When a sumo robot overshoots the ring, its front plate hangs over the edge and hooks there as the robot reverses. Design the piece that lets it ride back up. Two are used per robot, 4,000 a year.

It is joined to the back of a 1 mm steel plate that leans back 9° from vertical, its lower edge on the floor. Take that edge as the datum. The piece must touch the floor level with it and not lift it. It should work for overshoots up to 20 mm. From 14 mm behind the edge, everything higher than 6 mm above the floor is taken. Sensors on either side leave a gap almost 18 mm wide. It carries about 1.5 N while being dragged backwards over a sharp wooden edge.

A ramp rising to the rear turns the backward pull into lift. At 15° and 18 mm long it ends 21 mm behind the plate's edge, which covers the overshoot, and its top stays just under 6 mm.

One strip of 1 mm S355, the same sheet as a steel front plate would use, is laser-cut and bent once. The bend is 114°: 90 plus the plate's 9 plus the ramp's 15. Its rounded heel, 2.5 mm outside radius, is what touches the floor, so there is no corner to dig in.

The 12 mm leg lies flat on the plate and leaves room for a spot weld. At 8 mm wide the strip clears the sensors. With 1.5 N at its tip the ramp sees 1.5 x 18 / 1.33 = 20 MPa. The rear corners are rounded to 1 mm.

CAD program (FreeCAD, mm):

```python
"""Skid. x runs along the plate's lower edge, y up its slope, z forward and square to it.
The origin is on the plate's back where the bend starts, 2.93 up the slope from that edge, which sets the heel level with it."""

import FreeCAD as App
import Part
from FreeCAD import Vector

SCOOP_T = 1
SCOOP_R = 1.5
SCOOP_LEAN = 9
SCOOP_CORNER = 1
SKID_W = 8
SKID_LEG = 12
SKID_RUN = 18
SKID_RISE = 15
SKID_BEND = 90 + SCOOP_LEAN + SKID_RISE

# leg, against the plate's back
leg = Part.makeBox(SKID_W, SKID_LEG, SCOOP_T, Vector(-SKID_W / 2, 0, -SCOOP_T))

bend_axis = Vector(0, 0, -SCOOP_T - SCOOP_R)
profile = Part.Face(Part.makePolygon([
    Vector(-SKID_W / 2, 0, -SCOOP_T),
    Vector(SKID_W / 2, 0, -SCOOP_T),
    Vector(SKID_W / 2, 0, 0),
    Vector(-SKID_W / 2, 0, 0),
    Vector(-SKID_W / 2, 0, -SCOOP_T),
]))
bend = profile.revolve(bend_axis, Vector(1, 0, 0), SKID_BEND)

ramp = Part.makeBox(SKID_W, SKID_RUN, SCOOP_T, Vector(-SKID_W / 2, -SKID_RUN, SCOOP_R))
corners = [e for e in ramp.Edges
           if abs(e.CenterOfMass.x) > SKID_W / 2 - 0.01 and e.CenterOfMass.y < -SKID_RUN + 0.01]
ramp = ramp.makeFillet(SCOOP_CORNER, corners)
ramp.Placement = App.Placement(bend_axis, App.Rotation(Vector(1, 0, 0), SKID_BEND))

result = leg.multiFuse([bend, ramp]).removeSplitter()
Part.show(result)
```
